This housing of a cell microscope carries stage, optics and focus drive, and keeps spilt medium out. Millimetres from the optical axis at the bench: x rearward, y left, z up.

- At z 191: stage, M4 threads at (-94.75, ±20), M5 at (129, ±42); pillar, M5 at (153 and 166, ±13).
- Head at x -127, z 145, leaning 45° toward the user; a hand presses it with 25 N, 259 in front.
- Inside: focus block, M4 at (-116 and -132, ±39.5), z 77; mirror stand, M4 at (-26, 0), (38, ±12), z 101.
- Focus shaft at x -100, z 65.
- The nosepiece's rim sinks to z 118. Its carriage, sensor lead and the beam, through a 30 mm window, pass below.
- Bottom plate at z 5, M4 at (-172, ±45), (-55, ±48), (122, ±90); right side cover on a 52 x 40 window at x 0, z 91.
- On the head's seat, measured up the slope from the head's axis, and in y: M4 at (-30, 0) and (10, ±24) for its mount, M4 at (-55, ±31) for its thumbscrews, a 42 x 8 level display at (-60, 0).
- Right: 16 mm button at x -146, z 39; dimmer wheel at x -122 and switch at x 23, both in the rim. Front: two 5 mm infrared parts at y ±5.5, z 80. Rear: sockets at y ±52, z 25, and a fuse holder above the right one, at z 51.
- Arch cover on top, with pegs at x 89 and 99.
- 5 to 40 °C, 70% ethanol; 2,000 a year.

Stage, pillar, head, focus block and mirror stand all need seats in one frame. At 2,000 a year a die casting in A380 aluminium repays its die, and ribs and bosses come with the shape. It is painted against medium and ethanol.

I leave the bottom open, so that a core can form the inside and the focus block and mirror stand go in from below. The side walls lean 3° to release from the die.

The outer walls are 4 mm. The roof under stage, pillar and head is 6 mm, because their screws pull there and the hand adds 25 N x 259 mm = 6.5 N m at the head.

The front post takes its two stage screws from inside. Its pocket narrows upward by 1° a side to release the core. With 4 mm walls it would be 6.9 mm wide under the roof, and an M4 cap head, 7 mm wide, would jam before it seats. So the post's front and rear walls are 3.4 mm, which makes the pocket 8 mm wide there.

Four ribs carry the focus block. They are spot faced at z 77, so that it lies in one plane. Three bosses carry the mirror stand.

A 3 mm floor at z 114.5 catches drips. Kerbs of 3 mm guard the carriage and lead openings and stay 0.5 mm below the nosepiece. The window sits higher, at z 121. The left side is open, so liquid runs off.

The part in build123d (millimetres):

```python
"""Base."""

from functools import cache
from math import radians, tan
from build123d import *

RIM_Z, PLATE_T, WALL, BASE_WALL = 3, 2, 3, 4
FLOOR_Z = RIM_Z + PLATE_T
BASE_FRONT, BASE_REAR, BASE_HALF, FLARE_HALF, TOWER_HALF = -194, 146, 57, 100, 58
SIDE_LEAN, FRONT_LEAN, SHOULDER_SLOPE, NOSE_R = 3, 11, 26, 31
LEDGE_Z, DECK_Z, SHOULDER_Z, POST_Z, STEP_X, TOWER_X = 72, 130, 148, 191, -84, 112
ARCH_X = 55
ARCH_Z = 106
ARCH_R = 51.5
STRAP_X = 84
BAY_Z, BAY_W, BAY_H = 91, 52, 40
WELL_Z, KERB_Z, WINDOW_Z, STAND_Z = 114.5, 117.5, 121, 101  # floor under the nosepiece, its kerbs, and the seat of the mirror stand below it
PILLAR_X = 145
PILLAR_D = 31
PILLAR_HALF = 25
FOCUS_X = -100
FOCUS_Z = 65
BLOCK_TOP = 12
MIRROR_Z = 18
HEAD_X = -127
HEAD_TILT = 45
BROW = 32.5
HEAD_HALF = 38
EAR_X, EAR_Y, EAR_T = -55, 31, 2
ROCKER_X = 23
BUTTON_X = -146
BUTTON_Z = 39
WHEEL_X = -122
SENSOR_Y, SENSOR_Z, DISPLAY_X = 5.5, 80, -60
SOCKET_Y = 52
SOCKET_Z = 25
FUSE_Z = 51
X, Y, Z = Vector(1, 0, 0), Vector(0, 1, 0), Vector(0, 0, 1)
CUT = Mode.SUBTRACT
SIDES = (-1, 1)
PITCH = {2: 0.4, 2.5: 0.45, 3: 0.5, 4: 0.7, 5: 0.8, 6: 1}
CLEARANCE = {2: 2.4, 2.5: 2.9, 3: 3.4, 4: 4.5, 5: 5.5, 6: 6.6}


def slope(angle):
    return tan(radians(angle))


def aim(at, along, across=None):
    return Plane(origin=at, x_dir=across, z_dir=along).location


def rect(x0, x1, y0, y1, *corner):
    return [(x0, y0, *corner), (x1, y0, *corner), (x1, y1, *corner), (x0, y1, *corner)]


def both(half):
    """An outline that is symmetric about its x axis."""
    return half + [(x, -y, *corner) for x, y, *corner in half[::-1] if y]


def outline(points):
    """A face through (x, y); a third number rounds that corner, or chamfers it if negative."""
    anticlockwise = sum(a[0] * b[1] - a[1] * b[0] for a, b in zip(points, points[1:] + points[:1])) > 0
    with BuildSketch() as sketch:
        Polygon(*[p[:2] for p in (points if anticlockwise else points[::-1])], align=None)
        for x, y, size in (p for p in points if len(p) > 2):
            corner = sketch.vertices().sort_by_distance((x, y))[0]
            fillet(corner, size) if size > 0 else chamfer(corner, -size)
    return sketch.face()


def pad(points, start, end, draft=0, plane=Plane.XY, mode=Mode.ADD):
    extrude(plane.offset(start) * outline(points), amount=end - start, taper=draft, mode=mode)


def blend(*levels, mode=Mode.ADD):
    loft([Pos(0, 0, z) * outline(points) for z, points in levels], ruled=True, mode=mode)


def bosses(points, d, tip, root, draft=1.5, mode=Mode.ADD):
    """Upright cones, d across at the tip and growing toward the root."""
    height = abs(root - tip)
    with Locations(*[aim((p[0], p[1], (tip + root) / 2), Z * (root - tip)) for p in points]):
        Cone(d / 2, d / 2 + height * slope(draft), height, mode=mode)


def holes(points, along, d, depth, **more):
    return [dict(at=tuple(p), along=tuple(along), d=d, depth=depth, **more) for p in points]


def clear(points, along, m, depth, sunk=False):
    return holes(points, along, CLEARANCE[m], depth, **({"countersink": round(2.24 * m, 2)} if sunk else {}))


def tapped(points, along, m, depth, pitch=None):
    pitch = pitch or PITCH[m]
    core = round(m - pitch, 2 if m < 4 else 1) if m < 14 else int(2 * (m - pitch) + 0.6) / 2
    return holes(points, along, core, depth + 3 * pitch, tap=m, tap_depth=depth, pitch=pitch)


def drill(table):
    cutters = []
    for hole in table:
        r, depth, sink, size = hole["d"] / 2, hole["depth"], hole.get("countersink", 0) / 2, hole.get("tap", hole.get("ream", 0)) / 2
        end = hole.get("tap_depth", depth - 0.5)
        mouth = [(sink, 0), (r, sink - r)] if sink else [(size, 0), (size, end), (r, end)] if size else [(r, 0)]
        section = [(0, -1), (mouth[0][0], -1), *mouth, (r, depth), (0, depth + 0.6 * r)]
        cutters.append(aim(hole["at"], hole["along"]) * Solid.revolve(Plane.XZ * outline(section), 360, Axis.Z))
    if cutters:
        add(cutters, mode=CUT)


def level(points, z):
    return [(p[0], p[1], z) for p in points]


def side(z):
    """Half width of the base at a height."""
    return BASE_HALF - (z - RIM_Z) * slope(SIDE_LEAN)


def front(z):
    return BASE_FRONT + (z - RIM_Z) * slope(FRONT_LEAN)


def on_side(x, z):
    return Pos(x, -side(z), z) * Rot(90 - SIDE_LEAN, 0, 0)


def point(frame, *at):
    return (frame * Pos(*at)).position


def way(frame, along=Z):
    return point(frame, *along) - frame.position


HEAD = Pos(HEAD_X, 0, MIRROR_Z - HEAD_X * slope(HEAD_TILT)) * Rot(0, -HEAD_TILT, 0)
BUTTON = on_side(BUTTON_X, BUTTON_Z)
SENSORS = [Pos(front(SENSOR_Z), s * SENSOR_Y, SENSOR_Z) * Rot(0, FRONT_LEAN - 90, 0) for s in SIDES]
STOCK = 0.5  # on cast faces that are milled
PLATE_SCREWS = [(x, s * y) for x, y in ((-172, 45), (-55, 48), (122, 90)) for s in SIDES]
STAGE_SCREWS = {m: [(x, s * y) for s in SIDES] for m, x, y in ((4, -94.75, 20), (5, 129, 42))}  # by their thread
ARCH_PEGS = [(5, 0), (15, 0)]
PILLAR_SCREWS = [(x, s * 13) for x in (8, 21) for s in SIDES]
MOUNT_SCREWS = [(-30, 0), (10, -24), (10, 24)]
BLOCK_SCREWS = [(FOCUS_X + x, s * 39.5) for x in (-16, -32) for s in SIDES]
MIRROR_SCREWS, LEAD_PORT = [(-26, 0), (38, -12), (38, 12)], (-32, 27)
BAY_WINDOW = rect(-BAY_W / 2, BAY_W / 2, BAY_Z - BAY_H / 2, BAY_Z + BAY_H / 2, 4.5)
DISPLAY_SLOT = rect(DISPLAY_X - 4, DISPLAY_X + 4, -21, 21, 3.5)
EARS = [(EAR_X, s * EAR_Y, EAR_T) for s in SIDES]
BASE_TAPS = tapped([point(HEAD, x, y, 0) for x, y, _ in EARS], -way(HEAD), 4, 9)
BASE_HOLES = (tapped(level(PLATE_SCREWS, FLOOR_Z), Z, 4, 8) + [h for m, at in STAGE_SCREWS.items() for h in clear(level(at, POST_Z), -Z, m, 8)]
              + clear([(PILLAR_X + x, y, POST_Z) for x, y in PILLAR_SCREWS], -Z, 5, 8) + holes([(STRAP_X + x, y, ARCH_Z + ARCH_R) for x, y in ARCH_PEGS], -Z, 3, 5)
              + tapped([point(HEAD, x, y, 0) for x, y in MOUNT_SCREWS], -way(HEAD), 4, 8) + BASE_TAPS
              + holes([HEAD.position], -way(HEAD), 25, 7) + holes([BUTTON.position], -way(BUTTON), 16.5, 6) + holes([s.position for s in SENSORS], -way(SENSORS[0]), 5.1, 6)
              + [h for s in SIDES for h in holes([(FOCUS_X, s * side(FOCUS_Z), FOCUS_Z)], Y * -s, 17, 5)]
              + tapped(level(BLOCK_SCREWS, FOCUS_Z + BLOCK_TOP), Z, 4, 9.5) + tapped(level(MIRROR_SCREWS, STAND_Z), Z, 4, 8.5))


@cache
def base_body(w, stock=0):
    """The outside of the base, or with a wall w the room inside it."""
    top, roof = POST_Z + stock - 1.5 * w, 1.5 * w - stock
    hull = lambda z: both([(front(z) + w, side(z) - w, NOSE_R - w), (130, side(z) - w)])
    rear = lambda z: BASE_REAR - w - (z - RIM_Z) * slope(1)
    tower = lambda z, half: rect(TOWER_X + w - (POST_Z - z) * slope(1), rear(z), w - half, half - w, 5 - w)
    flare = lambda z, x, half: both([(0, side(z) - 4 - w), (48 + w / 2, side(z) - 1 - w, 70 + w), (x + w / 2, half - w, 5 - w), (rear(z), half - w, 5 - w)])
    with BuildPart() as body:
        blend((RIM_Z, hull(RIM_Z)), (170, hull(170)))
        shoulder = Plane((STEP_X - 3, 0, SHOULDER_Z), z_dir=(-slope(SHOULDER_SLOPE), 0, 1)).offset(-w)
        split(bisect_by=shoulder, keep=Keep.BOTTOM)
        fillet(body.faces().filter_by(shoulder).edges().sort_by(Axis.X)[:-1], 8 - w)
        pad([(STEP_X - w - 1.2, 175), (STEP_X - w, DECK_Z - w), (ARCH_X + 2 - w / 2, DECK_Z - w), (STRAP_X - 2 - 1.6 * w, ARCH_Z), (140, ARCH_Z), (140, 175)], -70, 70, plane=Plane.XZ, mode=CUT)  # deck
        pad(rect(-170, STEP_X - 2 - w, w - HEAD_HALF - 1.5, HEAD_HALF + 1.5 - w, 6 - w), 95, 175, 1.2)  # neck under the head
        split(bisect_by=Plane(HEAD).offset(-roof), keep=Keep.BOTTOM)
        split(bisect_by=Plane(point(HEAD, BROW - w, 0, 0), z_dir=(0.1, 0, 1)), keep=Keep.BOTTOM)
        pad(rect(-103 + 0.86 * w, STEP_X - 2.5 - 0.86 * w, w - 34, 34 - w, 5.5 - w), 140, top, 1)  # front post of the stage, with room inside for its screws' heads
        with BuildPart() as arch:
            with Locations(aim((ARCH_X + 35, 0, ARCH_Z), X, -Z)):
                Cylinder(ARCH_R - w, 70)
            split(bisect_by=Plane((ARCH_X + w, 0, ARCH_Z), z_dir=(1, 0, -slope(2))))
        blend((RIM_Z, flare(RIM_Z, 100, FLARE_HALF)), (LEDGE_Z - w, flare(LEDGE_Z - w, TOWER_X - 3, 77 + w / 3)))
        blend((LEDGE_Z - w, tower(LEDGE_Z - w, 77 + w / 3)), (150, tower(150, TOWER_HALF + 1)), (top, tower(top, TOWER_HALF)))
        pad(rect(120, PILLAR_X + PILLAR_D + 3.5 - w, w - PILLAR_HALF - 3.5, PILLAR_HALF + 3.5 - w, 7.5 - w), RIM_Z, top, 1)  # under the pillar
    return body.part


def nosepiece_well():
    with BuildPart() as well:  # open on the left, where spills run off
        pad([(STEP_X + 1.5, -44, 3), (26, -44, 3), (26, -20, 3), (48, -20, 3), (48, 70), (STEP_X + 1.5, 70)], WELL_Z, 160, -1)
        pad(rect(-90, -67.5, -33, 33, 4), WELL_Z, KERB_Z, 3, mode=CUT)  # kerbs round the carriage, the beam and the probe's lead
        bosses([(0, 0)], 30, WINDOW_Z, WELL_Z, 3, CUT)
        bosses([LEAD_PORT], 22, KERB_Z, WELL_Z, 3, CUT)
    return well.part


def well_tray():
    with BuildPart() as tray:  # walls and floor of the well
        front_wall = [(STEP_X - 1.5, 70), (STEP_X - 1.5, 29.5), (-70.7, 29.5, 1.5), (-70.7, -29.5, 1.5), (STEP_X - 1.5, -29.5), (STEP_X - 1.5, -70)]
        pad([*front_wall, (29, -70), (29, -23, 2), (51, -23, 6), (51, 70)], WELL_Z - WALL, DECK_Z, -1.5)
        bosses([(0, 0)], 21, DECK_Z, WELL_Z - WALL, 3.5, CUT)
        bosses([LEAD_PORT], 14, DECK_Z, WELL_Z - WALL, 4, CUT)
    return tray.part


def base_notches():
    with BuildPart() as notches:
        for x, half, high in ((WHEEL_X, 20, 19), (ROCKER_X, 12, 33)):
            pad(rect(x - half, x + half, -70, -45), 0, high, 2)
        for y, high in ((-SOCKET_Y, FUSE_Z + 9), (SOCKET_Y, SOCKET_Z + 17)):  # for the sockets and the fuse
            pad(rect(135, 155, y - 18, y + 18), 0, high, 2)
    return notches.part


machined = True

stock = 0 if machined else STOCK
with BuildPart() as base:
    add(base_body(0, stock))
    with BuildPart(mode=CUT):
        add(base_body(BASE_WALL))
        for x, y in PLATE_SCREWS:  # screw ribs, which run out into the leaning walls
            pad(rect(x - 3.5, x + 3.5, *sorted((y * (1 - 3.5 / abs(y)), y * 1.2)), 3), FLOOR_Z, DECK_Z, -0.5, mode=CUT)
        for x, y in BLOCK_SCREWS:  # ribs that carry the focus block
            pad(rect(x - 3.5, x + 3.5, *sorted((y * (1 - 3.5 / abs(y)), y * 1.5)), 3), FOCUS_Z + BLOCK_TOP - STOCK, SHOULDER_Z, -0.5, mode=CUT)
        add(well_tray(), mode=CUT)
        bosses(MIRROR_SCREWS, 8, STAND_Z - stock, WELL_Z, mode=CUT)
    add([nosepiece_well(), base_notches()], mode=CUT)
    pad(rect(100, TOWER_X + 0.3, -29, 29), 163, 200, -1, mode=CUT)  # blind port in the tower
    if machined:
        pad(BAY_WINDOW, 45, 60, plane=Plane.XZ, mode=CUT)
        pad(DISPLAY_SLOT, -7, 1, plane=Plane(HEAD), mode=CUT)
        with Locations(*level(BLOCK_SCREWS, FOCUS_Z + BLOCK_TOP - 1)):  # spot faces
            Cylinder(8, 2, mode=CUT)
        drill(BASE_HOLES)

result = base.part
```
